This plate closes the lower end of a sealed vacuum bottle and feeds current to a stack of cup-shaped electrodes. Heights are from its outside face.

- A copper tube, 79 mm outside and 76 mm bore, stands on it with its end at 1.5 mm. The plate must centre the tube and seal to it.
- Eight nested cups stand on it, the lowest floor at 3.5 mm. The floors are 3.2 mm thick together and have 12 mm centre holes, by which the plate centres them.
- An electrode at 7.5 kV ends on the axis at 23.8 mm. Stay 10 mm away from it.
- Largest diameter 84 mm.
- 1 bar outside, high vacuum inside. 65 A at 13.56 MHz.
- The assembly is joined in furnaces at up to 1,000 °C and baked at 400 °C.
- 1,500 a year.

The plate must conduct, seal and add no gas to the vacuum, so it is oxygen-free copper, turned from bar and brazed.

Air pressure on the 76 mm span gives about 1.25 × 0.1 × 38² / 3.5² = 15 MPa. Copper softened by the furnace yields near 50 MPa, so 3.5 mm is enough.

A step of 75.94 mm enters the tube by 2 mm and centres it with 0.06 mm on the diameter for filler. The 80.5 mm rim, 1.5 mm thick, gives the tube's end a flat seat.

A central spigot of 11.94 mm lines up all eight cups from one turned diameter. It ends at 8.7 mm, 2 mm above the stack, to carry a ring of filler wire that runs outward between the floors. That leaves 15.1 mm to the opposite electrode. The turned edges have 0.3 mm chamfers.

The part in FreeCAD (millimetres):

```python
"""Base plate."""

import FreeCAD as App
import Part
from FreeCAD import Vector

EDGE = 0.3  # chamfer on turned edges
BRAZE_GAP = 0.06  # on the diameter, off the inner piece
BASE_T = 3.5
RIM_D, RIM_T = 80.5, 1.5
RING_D, RING_WALL = 79, 1.5  # the copper tube that stands on the rim
RING_BORE = RING_D - 2 * RING_WALL
CANS = 8
CAN_T = 0.4
NEST_H = CANS * CAN_T
SPIGOT_D, SPIGOT_H = 12, NEST_H + 2  # centres the stack of cups, and stands proud of it to carry the ring of filler


def rims(part, *places):
    """The round edges at these (diameter, height) places."""
    return [e for e in part.Edges if isinstance(e.Curve, Part.Circle) for d, z in places
            if abs(2 * e.Curve.Radius - d) < 1e-3 and abs(e.Curve.Center.z - z) < 1e-3]


step, spigot = RING_BORE - BRAZE_GAP, SPIGOT_D - BRAZE_GAP
plate = Part.makeCylinder(RIM_D / 2, RIM_T)
plate = plate.fuse(Part.makeCylinder(step / 2, BASE_T)).removeSplitter()
plate = plate.fuse(Part.makeCylinder(spigot / 2, BASE_T + SPIGOT_H)).removeSplitter()
plate = plate.makeChamfer(EDGE, rims(plate, (RIM_D, 0), (RIM_D, RIM_T), (step, BASE_T), (spigot, BASE_T + SPIGOT_H)))

result = plate
Part.show(result)
```
